- Closes the side of a motor encoder against dust, carries its main board and holds its light source over the disk. Near 90 °C.
- Datum: the housing's deck and the shaft axis.
- Housing: 62 mm outside; its rim steps down 1 mm at 58.8 mm. M2.5 threads at radius 26.5, at 30°, 150°, 210° and 330°.
- Disk: 39 mm across, its top 3.3 above the deck; it turns.
- Light source: at (0, -17.5), shining down. Can 4.7 mm, flange 5.4 x 0.4, 5.5 from its back to the lens tip; soldered to the board.
- Main board: 62 mm round, on top, under the same screws.
- Two rows of pins rise to the board at y = -22.8, leaving x = -4.4 to +4.1 free.
- One per encoder, 20,000 a year.

Ring, pillars and lamp holder make one moulding, in PBT with 30% glass, which keeps its shape at 90 °C.

The height follows from the light path: disk top at 3.3, 0.7 of air, 5.5 of light source and 0.5 under the board make 10 mm above the deck. The wall, 1.5 mm thick, reaches 1 mm lower over the housing's step. That centres the ring and leaves dust no straight way in.

Four pillars, 5.6 mm across and tied to the wall, carry the screws' clamping force down to the deck.

The light source drops into a boss of 8 mm with a 4.8 mm hole, its flange on a ledge. The boss ends 1.4 above the disk. A bridge 6.4 wide joins it to the wall between the pins, with 0.9 mm clear on the tighter side.

The mould parts at the face under the board, and wall, pillars and boss have 0.6 degrees of draft.

CAD program (FreeCAD, mm):

```python
"""Dust ring. Closes the gap between housing and main board, and holds the light source. Z is the shaft axis, pointing to the board, and its zero lies 26.5 below the housing's deck"""

import math
import FreeCAD as App
import Part
from FreeCAD import Vector

DRAFT_PLASTIC = 0.6
CLEARANCE = {2: 2.4, 2.5: 2.9, 3: 3.4, 4: 4.5, 5: 5.5, 6: 6.6}
DECK_Z = 26.5
DECK_STEP = 1
TRACK_R = 17.5
RING_ID, RING_WALL, RING_TOP_Z = 59, 1.5, 36.5
RING_M = 2.5
RING_SCREW_R = 26.5
RING_ANGLES = (30, 150, 210, 330)
RING_BOSS_D = 5.6
LED_D = 4.7
LED_FLANGE_D = 5.4
LED_FLANGE_T = 0.4
LED_Z, LED_BOSS_D, LED_BOSS_Z, LED_BRIDGE_W = 36, 8, 31.2, 6.4


def lean(height, degrees):
    return height * math.tan(math.radians(degrees))


def polar(r, degrees):
    return r * math.cos(math.radians(degrees)), r * math.sin(math.radians(degrees))


def drafted(spot, d, z):
    """A circle at the ring's top drawn down to that level, narrowing by the draft as it goes."""
    height = RING_TOP_Z - z
    return Part.makeCone(d / 2 - lean(height, DRAFT_PLASTIC), d / 2, height, Vector(*spot, z))


RING_SCREWS = [polar(RING_SCREW_R, angle) for angle in RING_ANGLES]
RING_OD = RING_ID + 2 * RING_WALL

height = RING_TOP_Z - DECK_Z + DECK_STEP
base = Vector(0, 0, DECK_Z - DECK_STEP)
outside = Part.makeCone(RING_OD / 2 - lean(height, DRAFT_PLASTIC), RING_OD / 2, height, base)
inside = Part.makeCone(RING_ID / 2, RING_ID / 2 - lean(height, DRAFT_PLASTIC), height, base)
ring = outside.cut(inside)

bosses = [drafted(screw, RING_BOSS_D, DECK_Z) for screw in RING_SCREWS]

# tied to the wall
top_y = (RING_BOSS_D - 1.6) / 2
low_y = top_y - lean(RING_TOP_Z - DECK_Z, DRAFT_PLASTIC)
outline = Part.makePolygon([
    Vector(RING_SCREW_R, -low_y, DECK_Z),
    Vector(RING_SCREW_R, low_y, DECK_Z),
    Vector(RING_SCREW_R, top_y, RING_TOP_Z),
    Vector(RING_SCREW_R, -top_y, RING_TOP_Z),
    Vector(RING_SCREW_R, -low_y, DECK_Z),
])
tie = Part.Face(outline).extrude(Vector(RING_ID / 2 + 0.3 - RING_SCREW_R, 0, 0))
ties = [tie.rotated(Vector(0, 0, 0), Vector(0, 0, 1), angle) for angle in RING_ANGLES]

# bridge to the light source, between the headers
bridge_end = RING_ID / 2 + RING_WALL / 2
bridge = Part.makeBox(LED_BRIDGE_W, bridge_end - TRACK_R, RING_WALL,
                      Vector(-LED_BRIDGE_W / 2, -bridge_end, RING_TOP_Z - RING_WALL))
led_boss = drafted((0, -TRACK_R), LED_BOSS_D, LED_BOSS_Z)

ring = ring.multiFuse(bosses + ties + [bridge, led_boss]).removeSplitter()

flange_depth = RING_TOP_Z - LED_Z + LED_FLANGE_T
led_hole = Part.makeCylinder((LED_D + 0.1) / 2, RING_TOP_Z - LED_BOSS_Z + 2, Vector(0, -TRACK_R, LED_BOSS_Z - 1))
led_flange = Part.makeCylinder((LED_FLANGE_D + 0.3) / 2, flange_depth + 1, Vector(0, -TRACK_R, RING_TOP_Z - flange_depth))
ring = ring.cut(led_hole).cut(led_flange)

for screw in RING_SCREWS:
    ring = ring.cut(drafted(screw, CLEARANCE[RING_M], DECK_Z))

result = ring.removeSplitter()
Part.show(result)
```
